Under a drone's chassis, one post has to carry a capacitor and a radio receiver and keep passing wires in order. The datum is the post's axis at the chassis's underside, x right, z up; a guard's face lies at z = -14. The post is 5 mm thick, with flats at x = ±2 over its top 11.5 mm. The capacitor, 10 x 20 mm and 2.5 g, lies fore and aft at (18.7, -7), and a propeller turns about 5 mm below it, so it must not sag or shake loose. The receiver, 11 x 11 x 2.8 mm, lies flat at (-10.5, -11.3), and a second propeller turns about 4.5 mm below it. Battery leads 3.4 mm thick pass at (±4.8, -7), and antenna leads 1.1 mm thick at x = ±3.8 along the bottom. Yearly number: 5,000.

With a propeller so close below, the main risk is a holder that tips. Its middle and left part is therefore 14 mm high and fills the room between chassis and guard, which leaves it nowhere to tilt. The post hole follows the flats, so it cannot turn either.

TPU grips by its own stretch. The holes for post, capacitor and receiver are 0.3 mm undersize, and no clip or screw is needed. It also insulates and does not chafe the leads.

Almost every opening runs fore and aft, so they all come from one mould draw; only the post hole needs a pin from below. The capacitor gets 10 mm of grip and a 1.85 mm wall, 1.75 mm beside the pockets; the part round the post and the receiver is 7 mm deep. The battery leads run in 3.8 mm tunnels, and the antenna leads snap into 1 mm grooves open at the bottom. A hollow and two pockets keep the thick parts from sinking.

CAD program (build123d, mm):

```python
"""Capacitor holder."""

from functools import cache
from build123d import *

HEAD_H = 1.3
PLATE_T = 3.5
POST_D = 5
POST_FLATS, POST_FLAT_L = 4, 11.5  # the flats take a spanner and key the capacitor holder
BOTTOM_T = 1.5
GRIP = 0.3  # how much smaller the soft holders' holes are than what they hold
CAPACITOR_D = 10
CAPACITOR_X = 18.7
HOLDER_LEFT, HOLDER_WALL, HOLDER_L, HOLDER_SHORT = -17, 1.7, 10, 7
CAPACITOR_DOWN = 7
RECEIVER_X = -10.5
RECEIVER_DOWN = 11.3
RECEIVER_W = 11
RECEIVER_T = 2.8
TUNNEL_DOWN, TUNNEL_D, GROOVE_X, GROOVE_W, GROOVE_H = 7, 3.8, 3.8, 1, 2.9  # ways for the battery leads and the antenna leads
HOLLOW_AT, HOLLOW_W, HOLLOW_H = (-11.8, -5), 6.6, 6.2  # cored out
POCKET_X, POCKET_W, HOLDER_WEB = 10.6, 3, 3.6
BATTERY_PAD_AT = (4.8, -24.1)
RING_DOWN, BAY_DEPTH = 17.5, 12.5
BOTTOM_Z = HEAD_H
RING_Z = BOTTOM_Z + BOTTOM_T + BAY_DEPTH
TOP = RING_Z + RING_DOWN
UNDER = TOP - PLATE_T
POST_L = UNDER - RING_Z
ON_FLOOR = (Align.CENTER, Align.CENTER, Align.MIN)


def pair(x, y):
    return [(-x, y), (x, y)]


@cache
def holder_body():
    """Its origin is on the rear post, at the plate's underside. It fills the room between plate and guard, so that it can't tip toward the blades."""
    box, left_end, middle = CAPACITOR_D + 2 * HOLDER_WALL, (Align.MIN, Align.CENTER), -POST_L / 2
    with BuildPart() as holder:
        with BuildSketch(Plane.XZ):
            with Locations((CAPACITOR_X, -CAPACITOR_DOWN)):
                RectangleRounded(box, box, 3)
            with Locations((BATTERY_PAD_AT[0] + TUNNEL_D / 2 + 0.8, -CAPACITOR_DOWN)):
                Rectangle(CAPACITOR_X - BATTERY_PAD_AT[0] - TUNNEL_D / 2 - 0.8, box, align=left_end)
        extrude(amount=HOLDER_L / 2, both=True)
        with BuildSketch(Plane.XZ), Locations((HOLDER_LEFT, middle)):
            RectangleRounded(CAPACITOR_X - box / 2 - HOLDER_LEFT, POST_L, 1, align=left_end)
        extrude(amount=HOLDER_SHORT / 2, both=True)
        with BuildSketch(Plane.XZ):
            with Locations((CAPACITOR_X, -CAPACITOR_DOWN)):
                Circle((CAPACITOR_D - GRIP) / 2)
            with Locations((RECEIVER_X, -RECEIVER_DOWN)):
                Rectangle(RECEIVER_W - GRIP, RECEIVER_T - GRIP)
            with Locations(*pair(BATTERY_PAD_AT[0], -TUNNEL_DOWN)):
                Circle(TUNNEL_D / 2)
            with Locations(*pair(GROOVE_X, -POST_L)):
                SlotOverall(2 * GROOVE_H, GROOVE_W, rotation=90)
            with Locations(HOLLOW_AT):
                RectangleRounded(HOLLOW_W, HOLLOW_H, 1)
        extrude(amount=HOLDER_L, both=True, mode=Mode.SUBTRACT)
        for side in (-1, 1):  # a pocket in each face leaves a web between the flanges
            with BuildSketch(Plane.XZ.offset(side * HOLDER_WEB / 2)), Locations((POCKET_X, -CAPACITOR_DOWN)):
                RectangleRounded(POCKET_W, CAPACITOR_D - 1, 1)
            extrude(amount=side * HOLDER_L, mode=Mode.SUBTRACT)
    return holder.part


def post_grip():
    """The hole that grips the rear post by its flats; it runs on past the holder at both ends."""
    with BuildPart() as hole:
        with Locations((0, 0, -POST_L / 2)):
            Cylinder((POST_D - GRIP) / 2, 3 * POST_L)
        with Locations(*[(x, y, -POST_FLAT_L) for x, y in pair(POST_FLATS - GRIP, 0)]):
            Box(POST_FLATS - GRIP, POST_D, 2 * POST_L, align=ON_FLOOR, mode=Mode.SUBTRACT)
    return hole.part


with BuildPart() as holder:
    add(holder_body())
    add(post_grip(), mode=Mode.SUBTRACT)

result = holder.part
```
